The tether of an inspection crawler plugs into a fixed socket on the tail. Please design that socket. Distances run backward from the tail wall's face.

- Wall: 19 mm thick, with a 25 mm bore.
- Two 15 mm tow posts stand 36.5 mm to either side of the axis.
- Plug: 28 mm spigot, 24 long; its collar comes to rest at 68 mm. A keyway takes a 3 mm pin, 12 mm off the axis.
- The plug's nut is M36 × 1.5, with its thread from 52 to 68 mm.
- Contact insert: mating face at 43.5 mm, 12 mm long, with an 18 mm collar that stops 5.6 mm deep and a 16 mm body with an O-ring. A round lug 6 mm wide on the collar's rim, centred 8.5 mm off the axis and opposite the key pin, clocks it. A 1 mm circlip in a 19 mm groove holds it by the collar's front, 2.6 mm deep.

The posts take the towing load. The socket sees hand tightening, gas at 0.8 bar inside and 5 m of dirty water outside. It must stay gastight unplugged. 150 a year.

This is a stepped tube with every fit on one axis, so it is turned. The thread is opened on site among grit, so I use 304 rather than coated aluminium.

A 24.96 mm pilot with an O-ring centres it in the wall. The flange is 56 mm across, which leaves 1 mm to each post, and holds four M4 screws on a 46 mm circle, clear of the 36 mm body.

The plug's bore is 28 mm and ends at 43.5 mm, half a millimetre beyond the spigot, so the collar seats first. Below it lie the insert's step, clip groove, clocking notch and 16 mm sealing bore, which keep the gas in when unplugged. A 6 mm deep hole beside them holds the key pin.

The M36 thread is 14 mm long and runs out into a 33.6 mm undercut. The wall there is (33.6 − 28) / 2 = 2.8 mm.

CAD program (build123d, mm):

```python
"""Tail socket."""

import math
from build123d import *

Z = Vector(0, 0, 1)
CUT = Mode.SUBTRACT
CLEAR = {1.6: 1.8, 2: 2.4, 2.5: 2.9, 3: 3.4, 4: 4.5, 5: 5.5, 6: 6.6}
DRILL_POINT = 140
LEAD_IN, EDGE = 0.4, 0.5
SLIDE = 0.04  # play of a spigot, taken off the shaft
PRESS = 0.02  # the undersize reamer for a pin that stays in
RING_GROOVE_W = 2
RING_GROOVE_DEEP = 1.15
TAIL_PILOT_D, TAIL_PILOT_L, TAIL_FLANGE_D, TAIL_FLANGE_T, TAIL_CIRCLE, TAIL_SOCKET_L = 25, 6, 56, 7, 46, 68
TAIL_M = 36
TAIL_THREAD_L = 14
PLUG_SPIGOT_D = 28
PLUG_SPIGOT_L = 24
TAIL_INSERT_D = 18
INSERT_L = 12
INSERT_GAP = 0.5
TAIL_WAY_D = 14.5
INSERT_NOSE = 2.6
INSERT_STOP = 5.6
INSERT_STEP = 2
INSERT_LUG, LUG_IN = 6, 0.5  # width of the lug that clocks an insert, and how far its middle lies inside the rim
INSERT_CLIP_GROOVE = (1.1, 0.5)
KEY_PIN_IN = 6
TAIL_PIN_D, TAIL_PIN_AT = 3, 12


def stand(origin, z_dir, x_dir=None):
    """A place at origin whose Z points along z_dir."""
    return Location(Plane(origin, x_dir=x_dir, z_dir=z_dir))


def on(outward, points):
    """Places for holes that open toward outward."""
    return Locations(*[stand(p, outward) for p in points])


def polar(radius, angle):
    return radius * math.cos(math.radians(angle)), radius * math.sin(math.radians(angle))


def circle_of(diameter, count, first=45):
    return [polar(diameter / 2, first + 360 * k / count) for k in range(count)]


def half_section(points):
    """The face that is revolved about Z: corners (diameter, z), or (diameter, z, chamfer)."""
    spots, outline = [Vector(p[0] / 2, 0, p[1]) for p in points], []
    for k, (p, here) in enumerate(zip(points, spots)):
        near = spots[k - 1], spots[(k + 1) % len(spots)]
        outline += [here + (q - here).normalized() * p[2] for q in near] if len(p) > 2 and p[2] else [here]
    return Face(Wire.make_polygon(outline))


def hole(*steps):
    """Takes a round hole out at the current places: corners (diameter, depth) from the mouth inward."""
    outline = [(0, -steps[0][1]), *[(d, -deep) for d, deep in steps]] + ([(0, -steps[-1][1])] if steps[-1][0] else [])
    add(Solid.revolve(half_section(outline), 360, Axis.Z), mode=CUT)


def point_of(d):
    return d / 2 / math.tan(math.radians(DRILL_POINT / 2))


def through(d, depth):
    hole((d, 0), (d, depth))


def seat(d, depth, *further):
    """A bore with its lead-in."""
    hole((d + 2 * LEAD_IN, 0), (d, LEAD_IN), (d, depth), *further)


def dowel_hole(d, depth):
    """Reamed, with the drilled end beyond."""
    core = round(d - 0.2, 1)
    hole((d + 0.6, 0), (d, 0.3), (d, depth), (core, depth), (core, depth + 0.6), (0, depth + 0.6 + point_of(core)))


def groove(d_from, d_to, z_from, z_to):
    revolve(half_section([(d_from, z_from), (d_to, z_from), (d_to, z_to), (d_from, z_to)]), Axis.Z, mode=CUT)


def ring_groove(sealed_d, z, inside=False, deep=RING_GROOVE_DEEP):
    """For an O-ring that seals on sealed_d."""
    way = 1 if inside else -1
    groove(sealed_d - way, sealed_d + way * 2 * deep, z - RING_GROOVE_W / 2, z + RING_GROOVE_W / 2)


def insert_seat(d, z, way):
    """From the mouth at z: the clip's groove, the lug's notch on -X and the collar's stop, then the narrower bore in which the O-ring seals."""
    body, (wide, deep) = d - INSERT_STEP, INSERT_CLIP_GROOVE
    with on(-way * Z, [(0, 0, z)]):
        seat(d, INSERT_STOP, (body + 2 * LEAD_IN, INSERT_STOP), (body, INSERT_STOP + LEAD_IN), (body, INSERT_L + INSERT_GAP))
    groove(body, d + 2 * deep, z + way * (INSERT_NOSE - wide), z + way * INSERT_NOSE)
    with on(-way * Z, [(LUG_IN - d / 2, 0, z)]):
        through(INSERT_LUG, INSERT_STOP)


pilot, floor = TAIL_PILOT_D - SLIDE, TAIL_SOCKET_L - PLUG_SPIGOT_L - INSERT_GAP
thread = TAIL_SOCKET_L - TAIL_THREAD_L
with BuildPart() as socket:
    revolve(half_section([(TAIL_WAY_D, -TAIL_PILOT_L, EDGE), (pilot, -TAIL_PILOT_L, EDGE), (pilot, 0), (TAIL_FLANGE_D, 0, EDGE), (TAIL_FLANGE_D, TAIL_FLANGE_T, 1),
                          (TAIL_M, TAIL_FLANGE_T), (TAIL_M, TAIL_SOCKET_L, 1), (PLUG_SPIGOT_D, TAIL_SOCKET_L, 0.8), (PLUG_SPIGOT_D, floor), (TAIL_WAY_D, floor)]), Axis.Z)
    groove(TAIL_M - 2.4, TAIL_M + 1, thread - 4, thread)
    ring_groove(TAIL_PILOT_D, -TAIL_PILOT_L / 2)
    insert_seat(TAIL_INSERT_D, floor, -1)
    with on(Z, [(TAIL_PIN_AT, 0, floor)]):  # for the key
        dowel_hole(TAIL_PIN_D - PRESS, KEY_PIN_IN)
    with on(Z, [(*p, TAIL_FLANGE_T) for p in circle_of(TAIL_CIRCLE, 4)]):
        through(CLEAR[4], TAIL_FLANGE_T)

result = socket.part
```
